On a small carrier each drive wheel hangs on a sprung arm beside a steel frame wall. When the wheel loses the ground, something must catch the arm. This piece holds the rubber buffer that does so.

Requirements, from the wall's outer face and the ground:

- Buffer: 15 mm in diameter, on an M4 stud 8 mm long, pointing up. Its axis is 45.5 mm from the wall and its foot is 40 mm above the ground.
- Wall: 2.5 mm steel with a slot 20.25 x 6.25 mm, centred 37 mm above the ground, in line with the buffer.
- Load: 100 N down when the wheel hangs, taken as 300 N with shock.
- The wheel's brake starts 61 mm from the wall and swings down to 33 mm above the ground. Stay clear of it.
- Floor dirt and splashes. 400 are needed each year.

This is a short cantilever, so a flat tongue welded to the wall is enough. It is laser cut from 6 mm S235 and powder coated with the frame.

The tongue is 28 mm wide and reaches 10 mm past the buffer's axis. That supports the whole 15 mm buffer and ends 55.5 mm from the wall, 5.5 mm short of the brake. The outer corners are rounded to 6 mm.

At the wall, 300 N x 45.5 mm acts on a section 28 mm wide and 6 mm thick: 81 MPa, about a third of the steel's yield. The same thickness gives the M4 stud 6 mm of thread without a nut.

A 20 mm tab enters the wall's slot by 2 mm and sets height and position for the weld.

CAD program (build123d, mm):

```python
"""Droop stop. Its tab sits in the wall's slot; its buffer catches the arm when the wheel hangs free.

The buffer's axis is x = y = 0 and its foot is at z = 6. The wall's outer face is x = -45.5, and z = 0, the underside, lies 34 mm above the ground.
"""

from build123d import *

FRAME_T = 2.5
TUNNEL_X = 64
TAB_L = 20
LEDGE_T = 6
ARM_X = 112
DROOP_W = 28
DROOP_END = 10

root = TUNNEL_X + FRAME_T - ARM_X
with BuildPart() as stop:
    with BuildSketch() as plan:
        with Locations((root, 0)):
            Rectangle(DROOP_END - root, DROOP_W, align=(Align.MIN, Align.CENTER))
        fillet(plan.vertices().group_by(Axis.X)[-1], 6)
        with Locations((root, 0)):
            Rectangle(FRAME_T - 0.5, TAB_L, align=(Align.MAX, Align.CENTER))
    extrude(amount=LEDGE_T)
    Hole(4 / 2)

result = stop.part
```
